- Needed: 50 a year, to hold a battery box down in an inflatable boat, even if the boat heels or is carried on its side.
- The box with its battery weighs about 6 kg, so the pull is about 60 N. It is 206 mm wide over the lid and 205 mm high, and stands on a cloth floor.
- On the lid, a plug and a breaker leave a clear lane 56 mm wide across the box.
- One end is fixed to the floor on the left of the box. The other holds the free half of a side-release buckle on the right side. That half has a bar of 4 x 5.5 mm, 114.5 mm above the floor, in a slot 26 mm wide.
- The length must be adjustable by hand, and the battery comes out often.
- It is wet and in the sun for long periods.

A soft strap follows the box and needs no fittings on it. I cut it from 25 mm webbing, 1.5 mm thick, which fills the buckle's 26 mm slot and passes easily between plug and breaker. Against 60 N the webbing is far stronger than needed, so the buckle settles the width. It is to be polyester, which stands long sun well and hardly stretches when wet.

The left end turns outward into a foot, 40 mm long with its fold and 36.5 mm flat. It lies on the floor cloth, where it can be sewn down over its whole area. The strap pulls upward at the fold, so the row of stitches beside it takes most of the load: at 3 mm a stitch there are 8 across the webbing, and 60 N puts about 8 N on each, which is little for strong polyester thread. From there the strap runs up the side, across the lid and down the right.

At the buckle it goes round the bar and back up over itself, with a tail of 40 mm. That end is not sewn: the buckle grips it, and the rider pulls the tail to tighten the strap. Altogether it takes about 0.6 m of webbing, cut and folded, with no tooling.

The model, in OpenSCAD:

```openscad
// Battery strap.

$fn = 96;

WEBBING = 1.5;
STRAP_W = 25;
BAR_W = 4;
BAR_H = 5.5;
PLUG_BAR = 9.5;
STRAP_TAIL = 40;  // from the middle of the buckle's bar to the free end, to draw the strap tight by
BATTERY_W = 195;
BATTERY_H = 168;
CASE_WALL = 2.5;
CASE_PLAY = 0.2;
CASE_ROOM = 32;
CASE_W = BATTERY_W + 2 * (CASE_PLAY + CASE_WALL);
CASE_H = BATTERY_H + CASE_ROOM + 2 * CASE_WALL;
LID_OVER = CASE_WALL + 0.4;
STRAP_X = CASE_W / 2 + LID_OVER;
STRAP_FOOT = 40;
BATTERY_BUCKLE_Z = 105;
FOLD = 2;  // inside radius of a fold in webbing

// The unit normals to the left of each stretch of a line.
function normals(points) = [
    for (i = [0 : len(points) - 2])
        let (way = points[i + 1] - points[i])
        [-way.y, way.x] / norm(way)
];

// The middle line of webbing whose underside follows the points.
function strip_middle(points) =
    let (ups = normals(points), last = len(ups) - 1)
    [
        for (i = [0 : len(points) - 1])
            let (a = ups[max(i - 1, 0)], b = ups[min(i, last)])
            points[i] + (a + b) * (WEBBING / 2 / (1 + a * b))
    ];

// The underside of webbing that comes along x, goes round a buckle's bar, and runs back on itself.
function bight(bar, tail) =
    let (
        out = bar + BAR_W / 2 + WEBBING,
        top = BAR_H + 2 * WEBBING,
        back = 2 * WEBBING + 0.1,
        knee = bar - BAR_W / 2 - 1.2
    )
    [[out, 0], [out, top], [knee, top], [knee - top + back, back], [bar - tail, back]];

// A bight on the battery case's side, for webbing that runs up (1) or down (-1) it.
function up_the_case(x, bar, tail, way) =
    [for (p = bight(way * bar, tail)) [x - way * p.y, way * p.x]];

// An arc round one fold, shifted to the left of the middle line; a and b are the normals before and after it.
function fold_arc(corner, a, b, shift) =
    let (
        radius = FOLD + WEBBING / 2,
        turn = sign(cross(a, b)),
        centre = corner + turn * (a + b) * radius / (1 + a * b),
        start = atan2(a.y, a.x),
        sweep = turn * acos(a * b),
        steps = ceil($fn * abs(sweep) / 360)
    )
    [
        for (k = [0 : steps])
            let (angle = start + sweep * k / steps)
            centre + (shift - turn * radius) * [cos(angle), sin(angle)]
    ];

// One face of the webbing, with its folds rounded.
function strip_side(middle, shift) =
    let (ups = normals(middle), last = len(ups) - 1)
    [
        middle[0] + shift * ups[0],
        for (i = [1 : last]) each fold_arc(middle[i], ups[i - 1], ups[i], shift),
        middle[last + 1] + shift * ups[last]
    ];

function reversed(list) = [for (i = [len(list) - 1 : -1 : 0]) list[i]];

module strip(points, width) {
    middle = strip_middle(points);
    rotate([90, 0, 0])
        linear_extrude(height = width, center = true)
            polygon(concat(
                strip_side(middle, -WEBBING / 2),
                reversed(strip_side(middle, WEBBING / 2))
            ));
}

BATTERY_STRAP = [
    [-STRAP_X - STRAP_FOOT, 0],
    [-STRAP_X, 0],
    [-STRAP_X, CASE_H],
    [STRAP_X, CASE_H],
    each up_the_case(STRAP_X, BATTERY_BUCKLE_Z + PLUG_BAR, STRAP_TAIL, -1)
];

strip(BATTERY_STRAP, STRAP_W);
```
